Three two-part clamps hold a round instrument housing under a towed vehicle. We need the lining for one clamp half.

From the housing's axis, the clamp's inner face lies at 140.3 mm and the housing's surface at 138.5 mm. The clamp is 20 mm wide. When bolted up, its halves stand 2 mm apart, 1 mm each side of the axis plane.

The housing weighs up to 170 kg together with the gear that rides on it, and one clamp can carry about 1 kN of that. The lining must grip without marking the hard-anodised surface, and must keep the two metals electrically apart. It sits in sea water and in sun on deck, from -2 to 40 °C. One is bonded into every half, which makes 36 a year.

Thirty-six strips a year don't justify a mould, so the liner is a plain strip cut from rubber sheet and curled into the clamp. EPDM stands up to sun and salt water, and it insulates.

The gap is 1.8 mm. Standard 2 mm sheet fills it with a 10% squeeze, which gives grip before the clamp's halves can meet. The load adds little: 1 kN over 277 × 20 mm is 0.2 MPa.

The strip is as wide as the clamp, 20 mm, and covers 176° of the half circle, about 428 mm along its middle. Each end therefore stops nearly 4 mm short of the clamp's edge. Rubber that spreads under the squeeze has room there and isn't caught between the halves as the bolts are tightened.

The part in build123d (millimetres):

```python
"""Scanner liner."""

import math
from build123d import *

SCAN_D = 277
PLATE = 20
LINER = 2
SCAN_SEAT = SCAN_D / 2 + LINER - 0.2
Z = Vector(0, 0, 1)


def outline(*points):
    """A face through points. A third number rounds that corner (a negative one chamfers it); a fourth bows the side that leaves it to the right, with that radius."""
    corners, edges = [], []
    for before, point, after in zip(points[-1:] + points[:-1], points, points[1:] + points[:1]):
        here, size = Vector(*point[:2]), point[2] if len(point) > 2 else 0
        u, v = ((Vector(*other[:2]) - here).normalized() for other in (before, after))
        half = math.radians(u.get_angle(v)) / 2
        back = size / math.tan(half) if size > 0 else -size
        corners.append((here + u * back, here + v * back))
        if size > 0:
            edges.append(Edge.make_three_point_arc(corners[-1][0], here + (u + v).normalized() * (size / math.sin(half) - size), corners[-1][1]))
        elif size:
            edges.append(Edge.make_line(*corners[-1]))
    for point, (_, a), (b, _) in zip(points, corners, corners[1:] + corners[:1]):
        if len(point) > 3:
            rise = math.copysign(abs(point[3]) - math.sqrt(point[3] ** 2 - (b - a).length ** 2 / 4), point[3])
            edges.append(Edge.make_three_point_arc(a, (a + b) / 2 + (b - a).normalized().cross(Z) * rise, b))
        elif (b - a).length > 1e-6:
            edges.append(Edge.make_line(a, b))
    face = Face(Wire(edges))
    return face if face.normal_at().Z > 0 else -face


def section(*points):
    """Half the section of a round piece: radius, height."""
    return Plane.XZ * outline(*points)


LINER_ARC = 176
seat = SCAN_SEAT

with BuildPart() as part:
    revolve(Rot(0, 0, 90 - LINER_ARC / 2) * section((seat - LINER, 0), (seat, 0), (seat, PLATE), (seat - LINER, PLATE)), Axis.Z, LINER_ARC)

result = part.part
```
